When a crane lifts this rail cart, a threaded block under the deck pulls upward with 40 kN, and this part leads that pull into the side of the girder. The block is 50 mm square and 60 mm long, hangs from the deck's underside and is centred 117 mm out from the girder. At other times a lashing hook, pulling 10 kN, reaches in through a side window centred 105 mm below the deck's underside. It needs an opening at least 50 mm wide and 85 mm high, behind an upright 16 mm round bar whose inner edge stands 243 mm from the girder. A 32 mm conduit passes 60 mm from the girder and 75 mm below the deck's underside. Eighty are needed a year.

The lug is a short bracket, so its root at the girder governs. 40 kN at 117 mm makes 4.7 kN m. A 15 mm plate, 260 mm high at the root with a 20 mm corner cut off to clear the deck's seam, has 240 mm of weldable height: 4.7 kN m/(15 x 240²/6) = 33 MPa. The lower edge rises to leave 200 mm at the outer end, where the moment is gone.

The block sits in a notch 51 mm wide and 60 mm deep, so it can be welded along both faces of the plate. The lashing eye is a 60 x 100 mm slot with round ends. It leaves a 30 mm leg, backed by the round bar; 10 kN at its middle gives about 56 MPa in the leg alone.

A 34 mm hole passes the conduit. S355 plate is laser-cut in one operation, with no bends or machining.

CAD program (build123d, mm):

```python
"""Lifting lug. Behind the inner windows. It leads the pull of the socket in its notch into the girder"""

import math
from build123d import *

RAIL_H = 107
DECK_T = 10
DECK_Z = RAIL_H + 500
UNDER = DECK_Z - DECK_T
FIT_UP = 2  # play of a tube or bar in the cut that it is welded into; a tube lies against the deck's side of its hole
SKIRT_Y = 1124
WINDOW_Z = 492
DOUBLER_T = 10
BAR_D = 16
LIFTING_T, LIFTING_H, LIFTING_NOSE, LIFTING_LEG, LIFTING_EYE = 15, 260, 200, 30, (60, 100)  # the lug behind each window's bar
SOCKET_Y = 972
SOCKET_W = 50
SOCKET_L = 60
SOCKET_PLAY = 1
GIRDER_Y = 740
GIRDER_W = 230
SNIPE = 20
OUTRIGGER_L = SKIRT_Y - GIRDER_Y - GIRDER_W / 2
CONDUIT_Y = 915
CONDUIT_Z = 522
CONDUIT_D = 32
SIGNAL_Y, SIGNAL_Z, SIGNAL_D = 970, 528, 24  # a cable's grommet hole in other brackets of the cart; this lug has none
CUT = Mode.SUBTRACT
Z = Vector(0, 0, 1)


def corner_arc(a, b, c, radius):
    """Start, middle and end of the arc that rounds the corner at b."""
    u, v = (a - b).normalized(), (c - b).normalized()
    half = math.radians(u.get_angle(v)) / 2
    back = radius / math.tan(half)
    return b + u * back, b + (u + v).normalized() * (radius / math.sin(half) - radius), b + v * back


def outline(corners, plane=Plane.XY):
    """A face through corners (x, y) or (x, y, radius)."""
    points = [Vector(*c[:2]) for c in corners]
    runs = [corner_arc(points[k - 1], p, points[(k + 1) % len(points)], c[2]) if c[2:] and c[2] else (p,)
            for k, (p, c) in enumerate(zip(points, corners))]
    edges = []
    for run, following in zip(runs, runs[1:] + runs[:1]):
        if len(run) == 3:
            edges.append(Edge.make_three_point_arc(*run))
        if (following[0] - run[-1]).length > 1e-6:
            edges.append(Edge.make_line(run[-1], following[0]))
    return plane.location * Face(Wire(edges))


def block(xs, ys, zs, radius=0, mode=Mode.ADD):
    """A box between limits, its upright edges rounded."""
    corners = [(xs[0], ys[0], radius), (xs[1], ys[0], radius), (xs[1], ys[1], radius), (xs[0], ys[1], radius)]
    extrude(outline(corners, Plane.XY.offset(zs[0])), zs[1] - zs[0], dir=Z, mode=mode)


def pins(d, places, zs, mode=Mode.ADD):
    """Upright cylinders, or holes, at places (x, y)."""
    with Locations(*[(x, y, zs[0]) for x, y in places]):
        Cylinder(d / 2, zs[1] - zs[0], align=(Align.CENTER, Align.CENTER, Align.MIN), mode=mode)


def span(size):
    return -size / 2, size / 2


OUTRIGGER_HOLES = [(d, y - GIRDER_Y - GIRDER_W / 2, z) for d, y, z in ((CONDUIT_D + FIT_UP, CONDUIT_Y, CONDUIT_Z - FIT_UP / 2), (SIGNAL_D, SIGNAL_Y, SIGNAL_Z))]
LIFTING_L = OUTRIGGER_L - DOUBLER_T - BAR_D


def lug_plate(holes):
    """x outward from the girder's web, y the height over the floor. The eye behind the window takes a lashing's hook."""
    eye_w, eye_h = LIFTING_EYE
    foot = [(0, UNDER - LIFTING_H), (30, UNDER - LIFTING_H), (LIFTING_L, UNDER - LIFTING_NOSE, 10)]
    extrude(outline([*foot, (LIFTING_L, UNDER), (SNIPE, UNDER), (0, UNDER - SNIPE)]), LIFTING_T, dir=Z)
    with BuildSketch() as eye:
        with Locations((LIFTING_L - LIFTING_LEG - eye_w / 2, WINDOW_Z)):
            SlotOverall(eye_h, eye_w, rotation=90)
    extrude(eye.sketch, LIFTING_T, dir=Z, mode=CUT)
    for d, x, y in holes:
        pins(d, [(x, y)], (0, LIFTING_T), CUT)


notch = [SOCKET_Y - GIRDER_Y - GIRDER_W / 2 + x for x in span(SOCKET_W + SOCKET_PLAY)]
with BuildPart() as lug:
    lug_plate(OUTRIGGER_HOLES[:1])
    block(notch, (UNDER - SOCKET_L, UNDER), (0, LIFTING_T), mode=CUT)

result = lug.part
```
